This is the last intermediate gear in a micro servo: it takes torque from one gear and passes it to the output, at 2.25:1 each time. It turns freely on a fixed 1.0 mm steel pin. Z 0 is the top of the gear below it on the same pin, which carries it.

Input: pinion of 8 teeth, tip 3.62, Z 0 to 1.8, on an axis 4.6 away. That pinion's own wheel, 7.08 across, lies just under Z 0. Output: wheel of 18 teeth, tip 6.95, Z 1.95 to 5.05, on the same axis 4.6 away. Both are module 0.35, 25°; pinions have a shift of 0.2, backlash is 0.04.

The side walls are 3.57 from the pin's axis, and a roof stands at Z 4.9. At stall the output takes 88 mN·m. It runs greased, up to 50 °C. We build 200,000 a year.

Two ratios of 2.25 on equal centres give an 18-tooth wheel below and an 8-tooth pinion above. The wheel is 6.95 over its tips and clears the side walls by 0.1.

Height is shared out by load. The wheel, at Z 0.25 to 1.7, is 1.45 thick. The pinion runs on to Z 4.8, 0.1 under the roof, and meshes over 2.85. It needs that width: 88 / 3.19 is 27.6 N on its teeth at stall.

A plain foot of radius 0.95 and 0.25 high stands on the gear below. It holds the wheel 0.25 clear of the 7.08 wheel underneath; the output wheel is as far above.

Acetal is light and runs well on steel, and a mould forms both sets of teeth in line. The bore is 1.04. The gate sits in a 0.35 pocket outside the foot, where its stub can't rub.

The part in build123d (millimetres):

```python
"""Gear 4. Here z = 0 is the underside of its wheel, which is Z 0.25 in the brief; the foot hangs below it."""

import math
from collections import namedtuple
from build123d import *

Stage = namedtuple("Stage", "module angle centres pinion pinion_d wheel wheel_d shift")  # tip diameters; the shift is the pinion's
STAGES = [
    Stage(0.15, 20, 3.225, 10, 1.92, 33, 5.15, 0.35),  # motor pinion to gear 1
    Stage(0.15, 20, 4.2, 11, 2.04, 46, 7.0, 0.15),  # gear 1 to gear 2
    Stage(0.25, 25, 4.6, 10, 3.04, 27, 7.08, 0.1),  # gear 2 to gear 3
    Stage(0.35, 25, 4.6, 8, 3.62, 18, 6.95, 0.2),  # gear 3 to gear 4
    Stage(0.35, 25, 4.6, 8, 3.62, 18, 6.95, 0.2),  # gear 4 to the output gear
]
BACKLASH, TIP_CLEAR = 0.04, 0.04
RUN_PLAY, BORE_LEAD = 0.04, 0.08
WHEEL_GAP = 0.25
THRUST_R = 0.95
GEAR_4_FOOT = WHEEL_GAP
GEAR_4_WHEEL = 1.45
GEAR_4_PINION = 3.1
GATE_POCKET_D, GATE_POCKET_DEEP = 1.0, 0.35  # each pin gate tears off below its face
GATE_R = 2.2
PIN_A_D = 1.0


def level(z):
    return Plane.XY.offset(z)


def disc(x, z, radius):
    with BuildSketch(level(z)) as plan:
        with Locations((x, 0)):
            Circle(radius)
    return plan.sketch


def polar(radius, degrees):
    return radius * math.cos(math.radians(degrees)), radius * math.sin(math.radians(degrees))


def involute(angle):
    return math.tan(angle) - angle


def involute_teeth(z, stage, count, shift, tip, root, first):
    """A spur gear's plan; one arc, tangent to both flanks, forms each root. A tooth stands at the angle first."""
    alpha, step = math.radians(stage.angle), 360 / count
    base = stage.module * count / 2 * math.cos(alpha)

    def roll(radius):
        return math.acos(min(base / radius, 1))

    def half_tooth(radius):
        return math.degrees((math.pi / 2 + 2 * shift * math.tan(alpha)) / count + involute(alpha) - involute(roll(radius)))

    def arc_bottom(radius):
        gap = math.radians(step / 2 - half_tooth(radius))
        slope = roll(radius) + gap
        return radius * (math.cos(gap) - math.sin(gap) * (1 - math.sin(slope)) / math.cos(slope))

    foot = min((root + stage.module * k / 100 for k in range(100)), key=lambda radius: abs(arc_bottom(radius) - root))
    radii = [foot + (tip - foot) * k / 6 for k in range(7)]
    with BuildSketch(level(z)) as plan:
        with BuildLine():
            for at in (first + k * step for k in range(count)):
                rising, falling = ([polar(r, at + side * half_tooth(r)) for r in radii] for side in (-1, 1))
                Spline(rising)
                ThreePointArc(rising[-1], polar(tip, at), falling[-1])
                Spline(falling)
                ThreePointArc(falling[0], polar(root, at + step / 2), polar(foot, at + step - half_tooth(foot)))
        make_face()
    return plan.sketch


def pinion(number, z, toward):
    """That stage's pinion, with a tooth toward its wheel."""
    stage = STAGES[number]
    return involute_teeth(z, stage, stage.pinion, stage.shift, stage.pinion_d / 2, stage.centres - stage.wheel_d / 2 - TIP_CLEAR, toward)


def wheel(number, z, toward):
    """That stage's wheel, with a gap toward its pinion; its shift is what the centres and the backlash leave."""
    stage = STAGES[number]
    alpha, teeth = math.radians(stage.angle), stage.pinion + stage.wheel
    working = math.acos(stage.module * teeth / 2 * math.cos(alpha) / stage.centres)
    shift = ((involute(working) - involute(alpha)) * teeth - BACKLASH / stage.module) / (2 * math.tan(alpha)) - stage.shift
    return involute_teeth(z, stage, stage.wheel, shift, stage.wheel_d / 2, stage.centres - stage.pinion_d / 2 - TIP_CLEAR, toward + 180 / stage.wheel)


def gate_pocket(radius, z):
    """The plan of the pocket that a pin gate lies in."""
    with BuildSketch(level(z)) as plan:
        with Locations((0, -radius)):
            Circle(GATE_POCKET_D / 2)
    return plan.sketch


def rims(part, diameter):
    """The whole circles of that diameter."""
    return part.edges().filter_by(GeomType.CIRCLE).filter_by(lambda e: e.is_closed and abs(2 * e.radius - diameter) < 0.001)


lower = wheel(3, 0, 180)
lower_high = GEAR_4_WHEEL
upper = pinion(4, GEAR_4_WHEEL, 180)
upper_high = GEAR_4_PINION
shaft = PIN_A_D
pocket = gate_pocket(GATE_R, 0)
boss = 0.0
foot = GEAR_4_FOOT
play = RUN_PLAY

top = lower_high + upper_high
with BuildPart() as gear:
    extrude(lower, lower_high, dir=(0, 0, 1))
    extrude(upper, upper_high, dir=(0, 0, 1))
    if boss:
        extrude(disc(0, top, THRUST_R), boss)
    if foot:
        extrude(disc(0, 0, THRUST_R), -foot)
    extrude(pocket, GATE_POCKET_DEEP, mode=Mode.SUBTRACT)
    extrude(disc(0, -foot, (shaft + play) / 2), foot + top + boss, mode=Mode.SUBTRACT)
    chamfer(rims(gear, shaft + play).sort_by(Axis.Z)[0], BORE_LEAD)

result = gear.part
```
